- Gives a robot vacuum's drive wheel its grip on tiles, wood and short rugs, and on the edges of door sills up to 15 mm high.
- Sits on an ABS hub. Datum: the hub's flanged face. The rim is 53 mm across and 16 mm wide, with a flange 55.6 mm across and 1.8 mm thick.
- Six keys on the rim, 1.8 mm wide at the flange and 0.9 mm high, run from the flange to 14 mm.
- The axle is 32 mm above the floor.
- A gearcase stands 1 mm beyond the hub's open end, a fixed wall over 2 mm beyond its flanged face.
- Load: 10.5 N of weight. Torque up to 0.31 N m, both ways, at 77 rpm.
- It must not rattle on hard floors or come loose from the hub.
- 200,000 a year.

At peak torque the wheel pushes with 0.31 / 0.032 = 9.7 N under a weight of only 10.5 N, so grip decides. The tyre is soft TPE, injection moulded straight over the hub. That saves a fitting step, and the six keys carry the torque at about 2 N each, so it doesn't hang on the bond alone. Sideways it does: the flange stops the tyre one way, but toward the gearcase only the bond holds it. So the TPE must be a grade made to bond to ABS, which ordinary grades don't. A side load as great as the weight then puts only 0.005 N/mm² on the rim's 2,300 mm².

- Outside diameter 64 mm, from the axle's height.
- Two rows of 24 lugs, 2.5 mm high and about 4 mm wide, bite on a sill's edge.
- The rows are staggered by half a pitch. Each lug spans 7.1° of the 7.5° between neighbours, so one row takes over almost as the other leaves, and the wheel rolls smoothly.
- A rib 3 mm wide runs between the rows, 1 mm below the lugs' tips. The mould parts there, so each row draws to its own side without slides.
- Under the lugs about 3 mm of TPE remains, and 1.7 mm over the hub's flange.

The model, in CadQuery:

```python
"""Tyre."""

import cadquery as cq

DRAFT = 0.6
TYRE_D = 64
TYRE_W = 16
LUGS = 24
LUG_H = 2.5
LUG_W = 4
TREAD_RIB = 3
RIM_D, RIM_KEYS, HUB_WALL = 53, 6, 1.8

r, rim, row = TYRE_D / 2, RIM_D / 2, (TYRE_W - TREAD_RIB) / 2

lug = (
    cq.Workplane("XY")
    .polyline([(r - LUG_H - 1, -LUG_W / 2 - 0.4), (r + 1, -LUG_W / 2 + 0.15),
               (r + 1, LUG_W / 2 - 0.15), (r - LUG_H - 1, LUG_W / 2 + 0.4)])
    .close()
    .extrude(row)
    .intersect(cq.Workplane("XY").circle(r).extrude(row))
    .val()
)
lugs = cq.Workplane("XY").polarArray(0, 0, 360, LUGS).eachpoint(lambda loc: lug.moved(loc))

# keys that drive the tyre
key = (
    cq.Workplane("XY", origin=(0, 0, 1))
    .center(rim + 0.3, 0)
    .rect(1.6, 1.8)
    .extrude(TYRE_W - 3, taper=DRAFT)
    .val()
)
keys = cq.Workplane("XY").polarArray(0, 0, 360, RIM_KEYS).eachpoint(lambda loc: key.moved(loc))

tyre = (
    cq.Workplane("XZ")
    .polyline([(rim + 1.3, 0), (r - LUG_H, 0), (r - LUG_H, row), (r - 1, row),
               (r - 1, TYRE_W - row), (r - LUG_H, TYRE_W - row), (r - LUG_H, TYRE_W),
               (rim + 0.05, TYRE_W), (rim + 0.2, HUB_WALL), (rim + 1.3, HUB_WALL)])
    .close()
    .revolve(360, (0, 0, 0), (0, 1, 0))
    .union(lugs)
    .union(lugs.rotate((0, 0, 0), (0, 0, 1), 180 / LUGS).translate((0, 0, TYRE_W - row)))
    .cut(keys)
)

result = tyre
```
